A caliper measures depths with a rod that its slider pushes out of the beam's far end. Design the rod. Datum: x = 0 at the moving jaw's face, with the beam's end at x = 230 when the jaws are shut.

1. It runs in a groove 3.4 mm wide and 1.3 mm deep in the beam's back.
2. Its tip is flush with the beam's end when the jaws are shut, and 151 mm out at full opening.
3. It is held by two M1.6 screws at x 44 and 54, which reach 1.1 mm into the groove. The slider's holes give 0.2 mm of adjustment.
4. It measures beside corners with radii up to 1 mm.
5. The push is up to 10 N.
6. The tip touches hardened parts and must resist wear and rust.
7. 50,000 a year are needed.

The groove settles most of the section: a strip 3 x 1.2 mm leaves 0.2 mm at each side and 0.1 mm in depth. It is blanked from 420 stainless, drilled, tapped and hardened, and its tip is ground last.

The rod starts at x = 41, 3 mm before the first screw, and is 189 mm long. The threads are cut in the rod itself, because nuts have no room. That gives only about three turns for each screw, enough for a 10 N push.

The last 5 mm are cut to half width. The tip then stands 1.5 mm from a wall on the notched side and clears the corner's radius.

The slender strip is the weak point. With 151 mm out, the root held straight in the beam and the tip seated, it buckles at about 2π²EI/L² = 75 N. If the tip can skid sideways, that falls to about 9 N, so full depths need a light push.

The model, in FreeCAD:

```python
"""Depth rod. Its screws have 0.2 of room each way in the slider. They are tightened with the rod in its groove, the jaws shut,
and its tip and the beam's end on a surface plate."""

import FreeCAD as App
import Part
from FreeCAD import Vector

BEAM_L = 230
SMALL_D = 1.6
ROD_W, ROD_T, ROD_NOTCH = 3, 1.2, 5
ROD_SCREWS = [(44, 0), (54, 0)]
ROD_X = 41

ROD_OUTLINE = [(ROD_X, -ROD_W / 2), (BEAM_L, -ROD_W / 2), (BEAM_L, 0), (BEAM_L - ROD_NOTCH, 0),
               (BEAM_L - ROD_NOTCH, ROD_W / 2), (ROD_X, ROD_W / 2)]

outline = Part.makePolygon([Vector(x, y, 0) for x, y in ROD_OUTLINE + ROD_OUTLINE[:1]])
rod = Part.Face(outline).extrude(Vector(0, 0, ROD_T))

notch_corner = Vector(BEAM_L - ROD_NOTCH, 0, ROD_T / 2)
notch_edge = min(rod.Edges, key=lambda e: e.CenterOfMass.distanceToPoint(notch_corner))
rod = rod.makeFillet(0.6, [notch_edge])

for x, y in ROD_SCREWS:
    rod = rod.cut(Part.makeCylinder(SMALL_D / 2, ROD_T + 2, Vector(x, y, -1)))

result = rod
Part.show(result)
```
